A toaster's carriage must stay down only while a solenoid is powered. Design the latch; 30,000 a year, 300,000 operations each.

Datum: pivot centre, x positive away from the carriage, z up. The pivot is a 5 mm journal, 1.9 mm long between its shoulders. The deck lies at z = −8.7.

The carriage's steel flange, 2.5 mm thick, comes down with its edge at x = −10. At the bottom its top face is at z = 15; let go, it may rise 1 mm before it is held. It then pushes up with 13 N.

The solenoid's 3 mm pin, when powered, stands at x = 5.5, z = 26 and resists 10 N. Unpowered, it gives way. A 1 N spring pulls toward the carriage at z = 8, from x = −8.5. The descending flange must push the latch aside by itself. Without power the carriage must always get free, even with dry, worn surfaces.

The hook must want to open. Its load acts 10 mm to one side of the pivot, and its underside slopes 25°, so the flange throws it outward. At a friction of 0.1 the effective arm is 10 + 16 x tan 19.3° = 15.6 mm. Holding 13 N then takes 13 x 15.6/26 = 7.8 N at the pin, within its 10 N. The spring alone holds only 8/15.6 = 0.5 N. Even at a friction of 0.45 the 10 mm offset still opens it.

The hook laps the flange by 2.5 mm. A steep ramp above it lets the descending flange push it aside. Heel and toe meet the deck and limit the swing to 12°, where the hook clears the flange by 1.3 mm.

The latch stands 0.5 mm off the pin and leans 1° before it is backed. The lean lifts the hook by 0.33 mm at the flange's edge and the bore's radial play by 0.12 mm. The hook therefore sits only 0.5 mm above the flange's lowest position, and the flange rises 0.5 + 0.33 + 0.12 = 0.95 mm before it is held, just within its 1 mm. A hook set the full 1 mm above would let it rise 1.46 mm, 0.46 mm too far.

It is blanked from DC01, 1.5 mm, which leaves 0.4 mm of play on the journal. Case-hardening to 55 HRC, 0.2 mm deep, protects the sliding hook; zinc plating follows.

CAD program (CadQuery, mm):

```python
"""Latch. About its pivot, with the brief's z along y and the thickness along z; heel and toe stop it on the deck. The hook slopes and overhangs the pivot, so the carriage throws it open
unless the solenoid's pin backs it up."""

from math import cos, radians, sin, tan
import cadquery as cq

FOOT_H = 15
DECK_T = 1.5
PLATE_T = 0.8
SPACER_L = 15
PLATE_TOP = FOOT_H + PLATE_T
DECK_Z = PLATE_TOP + SPACER_L
BASE_TOP = DECK_Z + DECK_T
STROKE = 45
WEB_T = 2.5
CATCH_Z = 98.5
LATCH_U = 10
LATCH_Z = 41
LATCH_T = 1.5
LATCH_SWING = 12
OVERTRAVEL = 0.5  # the latch's lean onto the pin and the pivot's play add 0.45
HOOK_LAP = 2.5
HOOK_SLOPE = 25
THROAT_U = 1.5 - LATCH_U
BACK_U = 5
TOE_U = 14
LATCH_SPRING_V = 8
JOURNAL_D = 5
PIN_V = 26

hook, heel, top = CATCH_Z - STROKE + WEB_T + OVERTRAVEL - LATCH_Z, BASE_TOP - LATCH_Z, PIN_V + 7
toe, nose = (heel + TOE_U * sin(radians(LATCH_SWING))) / cos(radians(LATCH_SWING)), -LATCH_U - HOOK_LAP
tip, root = (hook - (u + LATCH_U) * tan(radians(HOOK_SLOPE)) for u in (nose, THROAT_U))
outline = [(-16, heel), (-12, heel), (-5, toe), (TOE_U + 0.4, toe), (TOE_U + 0.4, toe + 4), (BACK_U, 8), (BACK_U, top), (THROAT_U, top),
           (nose, tip + 1), (nose, tip), (THROAT_U, root), (THROAT_U, 3), (-16, heel + 4)]
latch = (
    cq.Workplane("XY")
    .polyline(outline).close()
    .extrude(LATCH_T / 2, both=True)
    .edges("|Z").fillet(0.5)
    .faces(">Z").workplane(origin=(0, 0, 0))
    .hole(JOURNAL_D + 0.25)
    .pushPoints([(THROAT_U + 3.5, LATCH_SPRING_V)])
    .hole(2)
)

result = latch
```
